A drone's front arm must snap open and shut over 110° and stay there. You are designing the sliding half of its face cam. Heights are in mm along the hinge axis from the barrel's mouth.

- It slides in the arm's barrel, bore 7.0, with two opposite keyways 1.76 wide and 8.1 across, round a 4.0 pin.
- A spring, 6.2 outside and 4.4 inside, bears on its back at 3.2 with 39 N, and with 50 N when pushed 0.5 further.
- The fixed half has two opposite lobes, one at radius 2.1 to 2.7 and one at 2.8 to 3.4. They rise from 1.0 to 1.75 on helical ramps of 10 lead, and are 60° wide at height 1.5.

Motor torque and drag put 32 mN m on the arm; it must not move. At both ends the cam should still press the arm on its stop. Greased, outdoors. With two in each aircraft, that is 400,000 a year.

The ramps carry up to 50 N on tracks 0.6 mm wide, so the part has to be hard. Metal injection moulding forms ramps and keys together in 420 stainless, which is then hardened.

- The disc is 6.92 mm across and 1.2 mm thick, with a 4.08 mm hole and keys 1.6 mm wide, so it slides freely.
- Two lobes, 0.75 mm high, match the fixed ones, each on its own track. Neither can drop behind the wrong lobe within a fold.
- Each lobe is 50° wide at height 1.5. With the fixed lobe's 60°, the half widths add up to 55°, half the fold, so the ramps meet at both ends.
- At a stop the lobes stand 0.25 mm off the fixed floor, so the spring still presses.

Holding torque is 39 x 10 / 2π = 62 mN m before friction, twice the need. A small flat on the rim keeps the gate's mark off the bore.

The model, in CadQuery:

```python
"""Front hinge cam."""

import math
import cadquery as cq

FRONT_FOLD = 110
BARREL_BORE = 7
PIN_D = 4
HINGE_PLAY = 0.08
CAM_TRACKS, CAM_LEAD = ((2.1, 2.7), (2.8, 3.4)), 10  # radii of the two tracks; their helical ramps rise at 30 degrees, and are greased
CAM_PITCH_Z = 1.5
CAM_LIFT = 0.5
CAM_BACK = 3.2
LOBE = 30
CAM_RESERVE = 0.25
KEY_W = 1.6
CAM_D = BARREL_BORE - HINGE_PLAY
PIN_HOLE = PIN_D + HINGE_PLAY
CAM_FLAT = CAM_D / 2 - 0.2  # keeps the gate's mark off the bore


def polar(radius, angle):
    return radius * math.cos(math.radians(angle)), radius * math.sin(math.radians(angle))


def turned(profile, start=0, sweep=360):
    """The profile (radius, z) revolved about z."""
    return (
        cq.Workplane("XZ")
        .polyline(profile)
        .close()
        .revolve(sweep, (0, 0, 0), (0, 1, 0))
        .rotate((0, 0, 0), (0, 0, 1), start)
    )


def ring(inner, outer, z0, z1, start=0, sweep=360):
    return turned([(inner / 2, z0), (outer / 2, z0), (outer / 2, z1), (inner / 2, z1)], start, sweep)


def cam_lobes(half_angle, z0, z1, facing):
    """Two opposite lobes, each on a track of its own, so that none meets a second lobe within a fold; facing is the way along z in which they narrow."""
    def edge(z):
        return half_angle + facing * (CAM_PITCH_Z - z) * 360 / CAM_LEAD

    low, high, lobes = z0 - 0.1, z1 + 0.1, []
    for k, (inner, outer) in enumerate(CAM_TRACKS):
        lobe = ring(2 * inner, 2 * outer, z0, z1, -half_angle - 25, 2 * half_angle + 50)
        for side in (1, -1):
            ramp = (
                cq.Workplane("XY", origin=(0, 0, low))
                .polyline([polar(r, side * (edge(low) + more)) for r, more in ((1, 0), (6, 0), (6, 60), (1, 60))])
                .close()
                .twistExtrude(high - low, side * (edge(high) - edge(low)))
            )
            lobe = lobe.cut(ramp)
        lobes.append(lobe.rotate((0, 0, 0), (0, 0, 1), 180 * k))
    return lobes


fold = FRONT_FOLD

face = CAM_PITCH_Z + CAM_LIFT / 2 + CAM_RESERVE
key = cq.Workplane("XY", origin=(0, 0, face)).rect(7.9, KEY_W).extrude(CAM_BACK - face)
cam = (
    cq.Workplane("XY", origin=(0, 0, face))
    .circle(CAM_D / 2)
    .extrude(CAM_BACK - face)
    .union(key)
    .faces(">Z")
    .workplane(origin=(0, 0, CAM_BACK))
    .hole(PIN_HOLE)
)
for lobe in cam_lobes(fold / 2 - LOBE, CAM_PITCH_Z - CAM_LIFT / 2, face, -1):
    cam = cam.union(lobe)

flat = cq.Workplane("XY", origin=(0, CAM_FLAT, 0)).box(CAM_D, 1, 2 * CAM_BACK, centered=(True, False, False))

result = cam.cut(flat)
```
